- Outlet for disinfecting fog in the side of a robot's round head; four to a head, so 1,200 a year.
- Seat: a radial hole of 25 mm in a 2.5 mm ABS wall with an outside radius of 91 mm at the head's foot and 90.7 mm at the middle of the hole. Depths count from the 91 mm. The hole is dished outside, from about 29 mm at the surface to 25 mm at 1.6 mm depth.
- It is put in from outside and stays in for good.
- The fog reaches the head through a 42 mm bore and should leave faster than it rises.
- Inside the head there are 20 mm of free depth behind the surface. Outside, nothing may stand more than 1 mm proud of it.
- Hardly any load; wet fog, and wiping with disinfectant.

At 1,200 a year a small injection mould is soon paid for. ABS bonds well to the ABS head.

The bore is 14 mm. Four of them give 4 × 154 = 616 mm², against 1,385 mm² in the supply bore, so the fog leaves at a little over twice its rising speed.

The body is 24.8 mm across and leaves 0.1 mm all round for the adhesive. Its bonding face runs from 1.7 to 5 mm below the surface. That spans the straight part of the hole everywhere, although the curved head falls away at the sides of the hole.

The spout's flat rim comes forward to the surface, with a groove round it; at its sides it stands about 0.7 mm proud of the curved head. The spout also runs on inside, to a total length of 10 mm. Its free inner end takes the gate, where no joint or visible face is marked.

A lip round the body's outer end, 25.8 mm across, rests on the hole's dish and sets the depth: pressed home, the rim stands 0.3 mm proud of the head at the middle of the hole. Without the lip the body could be pushed right through, and outward only 0.3 mm is left to the limit of 1 mm. An error of 0.1 mm in the diameter of lip or dish moves the rim by only 0.04 mm, so the gluing needs no gauge.

CAD program (FreeCAD, mm):

```python
"""Nozzle."""

import FreeCAD as App
import Part
from FreeCAD import Vector

OUTLET_D = 25
SPOUT_D, SPOUT_BORE, NOZZLE_L = 18, 14, 10


def outline(points):
    corners = [Vector(x, 0, z) for x, z in points]
    return Part.Face(Part.makePolygon(corners + corners[:1]))


r, spout, bore = OUTLET_D / 2 - 0.1, SPOUT_D / 2, SPOUT_BORE / 2
profile = outline([(bore + 0.2, 0), (spout - 0.4, 0), (spout, -4), (r - 1.4, -4), (r - 1.1, -1.2),
                   (r + 0.5, -1.2), (r + 0.5, -1.3), (r, -1.67),  # lip that rests on the hole's dish and sets the depth
                   (r, -5), (r - 0.8, -6),
                   (spout, -6), (spout - 0.2, -NOZZLE_L), (bore, -NOZZLE_L)])
nozzle = Part.makeSolid(profile.revolve(Vector(0, 0, 0), Vector(0, 0, 1), 360))

result = nozzle
Part.show(result)
```
